A prosthetic thumb tip in hard nylon needs a soft gripping face toward the fingers. Datum: the thumb's hinge; x outward, z up to the tip, y across, symmetrical.

- Nylon behind it: a face that is straight across y and curved through (x, z) = (27, 24.7), (33, 28.4), (40, 34.4), (46, 40.6), (50.5, 48.5). The pad lies on its low-x side.
- The thumb's outer form, which the pad must continue without a step, as z: front x, back x, half width. 21: 29.6, 46.5, 9.1. 27.5: 30.4, 46.6, 9.1. 34: 32.4, 48.6, 8.7. 39.3: 35.2, 51.2, 7.8. 42.8: 39.2, 52.6, 6.3. 45: 43.6, 52.2, 4.2. 45.9: 47.5, 51.1, 1.8. Sections are ovals, slightly squared (exponent 2.7).

It pinches small things against the fingertips, up to 150 g, with some 8 N at most. Many hands will touch it. 150 a year.

Grip on small, smooth things asks for a soft surface that gives, so the pad is urethane rubber. It is pressed in a single aluminium mould, which is cheap enough for 150 a year. The mould parts along the face that is glued to the nylon, so any flash lies at the joint and not on the gripping side.

The back follows the thumb's curved face and is bonded over its whole area. The front carries on the thumb's own form, so there is no edge for a visitor's finger to pick at. Between the two the rubber is about 7 mm thick at the middle, enough to wrap a little round an object, and it thins out to the lower edge.

Seven grooves run across the end, where a pinch lands. They are cut with a 1 mm round section, about 0.3 mm deep and 2 mm apart. The ridges between them catch an object's edge and keep it from sliding off the tip.

The part in CadQuery (millimetres):

```python
"""Thumb pad."""

import math
import cadquery as cq

TIP_ROWS = [(5, 30, 43.5, 8.3), (13, 29.6, 45.8, 8.9), (21, 29.6, 46.5, 9.1), (27.5, 30.4, 46.6, 9.1), (34, 32.4, 48.6, 8.7), (39.3, 35.2, 51.2, 7.8), (42.8, 39.2, 52.6, 6.3), (45, 43.6, 52.2, 4.2), (45.9, 47.5, 51.1, 1.8)]  # z, x0, x1, half width
THUMB_PAD_LINE = [(27, 24.7), (33, 28.4), (40, 34.4), (46, 40.6), (50.5, 48.5)]
THUMB_GROOVES = [(32.2, 34), (33, 35.8), (34, 37.6), (35.1, 39.3), (36.6, 41), (38.3, 42.4), (40.3, 43.6)]


def oval(u0, u1, v0, v1, fullness):
    """16 points round a section; a fullness of 2 gives an ellipse, 5 nearly a square."""
    points = []
    for k in range(16):
        angle = math.radians(22.5 * k + 90)
        c, s = math.cos(angle), math.sin(angle)
        r = (abs(c) ** fullness + abs(s) ** fullness) ** (-1 / fullness)
        points.append(((u0 + u1) / 2 + r * c * (u1 - u0) / 2, (v0 + v1) / 2 + r * s * (v1 - v0) / 2))
    return points


def skin(rings):
    wires = []
    for ring in rings:
        edge = cq.Edge.makeSpline([cq.Vector(*p) for p in ring], periodic=True, parameters=list(range(len(ring) + 1)))
        wires.append(cq.Wire.assembleEdges([edge]))
    return cq.Workplane(obj=cq.Solid.makeLoft(wires))


def tip_skin():
    return skin([[(x, y, z) for y, x in oval(-half, half, x0, x1, 2.7)] for z, x0, x1, half in TIP_ROWS])


def thumb_pad_room():
    """A side view with one flowing edge, drawn out to both sides."""
    return (
        cq.Workplane("XZ")
        .spline(THUMB_PAD_LINE)
        .lineTo(20, THUMB_PAD_LINE[-1][1])
        .lineTo(20, THUMB_PAD_LINE[0][1])
        .close()
        .extrude(15, both=True)
    )


def thumb_pad_body():
    grooves = cq.Workplane("XZ").pushPoints(THUMB_GROOVES).circle(1 / 2).extrude(10, both=True)
    return tip_skin().cut(grooves)


result = thumb_pad_body().intersect(thumb_pad_room())
```
